- Part: the top of a steered gear case. It closes the oil space and joins the case to the steering ring gear above.
- Datum: steering axis, and the case's rim plane as height 0.
- Case rim: two half circles of 89 outside radius joined by straights, the second centre 88 from the axis. The wall is 15 thick.
- Below: a spur wheel's screw head comes to 3.7 under the rim plane.
- Ring gear above: 79.96 spigot, 8 long; flat hub 160 across; twelve M8 screws on a 139 circle. Its teeth overhang, starting 12 above the hub's seat.
- A motor pinion passes down the axis.
- A steering pinion stands on the truck's frame, 162 from the axis. The head of its screw comes down to 16.6 above the rim plane, and the case turns 90 degrees each way under it.
- Loads: 11.5 kN upward from the wheel, 500 N m peak steering torque.
- Oil must stay in, and warm air must get out.
- 200 a year.

Wheel load presses this cover between case and ring gear, so a flat plate does the work. It is laser-cut from 15 mm S355 to the rim's outline. The 80 mm bore is then machined to H7, as a laser can't cut to such a fit. It centres the ring gear and lets the pinion through.

The twelve M8 holes are tapped in the plate itself, whose thickness gives the screws enough thread without nuts in the oil space. Eight M6 screws hold the cover to the middle of the case wall. Some lie under the edge of the ring gear's hub, and others swing under the steering pinion's screw, which clears the plate by only 1.6. So all their heads sink into counterbores 7 deep, with 8 mm of plate left beneath.

Two 6 mm dowels, 149 apart, locate the cover. If they took the whole steering torque, each would carry 500 / 0.149 = 3.4 kN, or 119 MPa in shear. Screw and dowel holes are made in one jig with the case. Liquid gasket seals the cover on the case's rim, and the ring gear's hub on the cover. The M8 holes open into the oil space, so their screws go in with thread lock, which seals the threads.

A breather hole sits 105 from the axis, under the gear's overhanging teeth, where a flat plug fits.

The part in OpenSCAD (millimetres):

```openscad
// Case cover.

$fn = 192;

eps = 0.01;

CLEAR_6 = 6.6;  // ISO 273 medium
SPUR_MODULE = 2;
PINION_TEETH = 19;
SPUR_TEETH = 69;
BEVEL_X = SPUR_MODULE * (PINION_TEETH + SPUR_TEETH) / 2;
TUB_R = 89;
COVER_T = 15;
BREATHER_AT = [105, 0];
BREATHER_D = 10;
RING_SPIGOT = 80;
SLEW_INNER_PCD = 139;

function polar(r, angle) = [r * cos(angle), r * sin(angle)];

function circle_of(pcd, count, start = 0) =
    [for (k = [0 : count - 1]) polar(pcd / 2, start + 360 * k / count)];

COVER_SCREWS = concat(
    [for (a = [105, 165, 195, 255]) polar(TUB_R - 7.5, a)],
    [for (a = [-85, -30, 30, 85]) [BEVEL_X, 0] + polar(TUB_R - 7.5, a)]
);
COVER_DOWELS = [[45, TUB_R - 7.5], [BEVEL_X + TUB_R - 7.5, 0]];

module pierce(points, d) {
    for (p = points)
        translate(p)
            circle(d = d);
}

module cover() {
    difference() {
        linear_extrude(height = COVER_T)
            difference() {
                hull()
                    for (x = [0, BEVEL_X])
                        translate([x, 0])
                            circle(r = TUB_R);
                circle(r = RING_SPIGOT / 2);
                pierce(circle_of(SLEW_INNER_PCD, 12), 8);
                pierce(COVER_SCREWS, CLEAR_6);
                pierce(COVER_DOWELS, 6);
                pierce([BREATHER_AT], BREATHER_D);  // breather plug M10 x 1
            }

        // screw head counterbores
        translate([0, 0, COVER_T - 7])
            linear_extrude(height = 7 + eps)
                pierce(COVER_SCREWS, 11);
    }
}

cover();
```
